- One of two side links that keep a garage jack's saddle level. With the lifting arm they form a parallelogram, so the pin centres are 397 mm apart.
- Sideways positions are from the jack's centre plane. The frame's side plate is at 88 mm and the arm's outer face at 65 mm.
- The arm turns on a 48 mm tube that reaches out to 87.5 mm, close behind the link's rear end. The tube's centre is 37 mm behind the rear pin and 26 mm above it.
- Rear pin: 17.9 mm journal, its shoulder at 84.3 mm. Its end needs 2.8 mm beyond the link's inner face.
- Front pin: 15.9 mm, coming out of a boss that ends at 65.5 mm. It needs 4.3 mm beyond the link's outer face for its clip.
- The link swings from 13.7° below level to 60° above. At the bottom the front pin's centre is 18 mm above the floor.
- Load: 43 kN, push or pull.
- Oil, water, salt.
- 16,000 a year.

At 43 kN the link is a strut as well as a tie, so it is a solid S355 bar, 30 × 15 mm. The front pin needs 4.3 mm outside the link. A straight bar with its outer face at 84 mm would put that pin's end at 88.3 mm, into the side plate. The front therefore steps 2.5 mm inward, which leaves 2.2 mm at the plate and 1.5 mm at the arm.

The step costs bending. In compression the bar sees 96 MPa direct and as much again from the 2.5 mm offset, about 190 MPa together.

The nose tapers so that its lower edge lies level with the arm down, 5.5 mm above the floor. That leaves 146 mm² beside the front eye, or 295 MPa in tension against 355 MPa yield.

The blank is laser cut and joggled, and both eyes are then drilled and reamed, 18.1 mm at the rear and 16 mm in front. Powder coat keeps off the salt.

CAD program (OpenSCAD, mm):

```openscad
/*
Guide link. Its nose tapers, so that its lower edge lies level over the floor with the arm down.

Drawn lying flat: x runs from the rear pin to the front one, and z runs inward from the rear's outer face, 84 mm from the jack's centre plane.
*/

$fn = 96;
eps = 0.01;

PLAY = 0.1;  // off a shaft that runs in a reamed hole
ARM_L = 397;
ARM_LOW = -13.7;
LINK_T = 15;
LINK_W = 30;
LINK_JOG = 2.5;
LINK_PIN_D = 16;
LINK_EYE_R = 12.5;
LINK_END = 16;
STUD_D = 18;  // the journal of the link's stud

// the arc that rounds corner p, on the way from a to b
function corner_arc(a, p, b, r) =
    let (
        u = (p - a) / norm(p - a),
        v = b - p,
        heading = atan2(u.y, u.x),
        turn = atan2(cross(u, v), u * v),
        s = sign(turn),
        centre = p - u * r * tan(abs(turn) / 2) + s * r * [-u.y, u.x],
        n = ceil($fn * abs(turn) / 360)
    )
    [for (i = [0:n]) let (h = heading + turn * i / n) centre + s * r * [sin(h), -cos(h)]];

// corners: [x, y, radius]
module rounded_polygon(corners) {
    n = len(corners);
    points = [for (c = corners) [c.x, c.y]];
    polygon([
        for (i = [0:n - 1])
            each corners[i].z > 0
                ? corner_arc(points[(i + n - 1) % n], points[i], points[(i + 1) % n], corners[i].z)
                : [points[i]]
    ]);
}

LINK_EYES = [[0, STUD_D + PLAY], [ARM_L, LINK_PIN_D]];  // the stud's journal is not ground, and has more play

bend = 4.5;
jog_at = ARM_L - 56;
fall = -ARM_LOW;
taper_from = ARM_L - (LINK_W / 2 - LINK_EYE_R / cos(fall)) / tan(fall);
half = [
    [-LINK_END, LINK_W / 2, 8],
    [taper_from, LINK_W / 2, 20],
    [ARM_L + LINK_END, LINK_EYE_R / cos(fall) - LINK_END * tan(fall), 8],
];

// the bent bar from the side: its bends are concentric, 2 * LINK_T at mid-thickness
jog_to = jog_at + LINK_JOG / tan(bend);
miter = LINK_T / 2 * tan(bend / 2);
inner = 1.5 * LINK_T;
outer = 2.5 * LINK_T;

module side() {
    rounded_polygon([
        [-20, 0, 0],
        [jog_at + miter, 0, outer],
        [jog_to + miter, LINK_JOG, inner],
        [ARM_L + 20, LINK_JOG, 0],
        [ARM_L + 20, LINK_T + LINK_JOG, 0],
        [jog_to - miter, LINK_T + LINK_JOG, outer],
        [jog_at - miter, LINK_T, inner],
        [-20, LINK_T, 0],
    ]);
}

// the outline from above, with the eyes
module outline() {
    difference() {
        rounded_polygon([
            for (c = half) [c.x, -c.y, c.z],
            for (i = [len(half) - 1:-1:0]) half[i],
        ]);
        for (eye = LINK_EYES)
            translate([eye[0], 0])
                circle(d = eye[1]);
    }
}

module link() {
    intersection() {
        rotate([90, 0, 0])
            linear_extrude(height = 2 * LINK_W, center = true)
                side();
        translate([0, 0, -eps])
            linear_extrude(height = LINK_T + LINK_JOG + 2 * eps)
                outline();
    }
}

link();
```
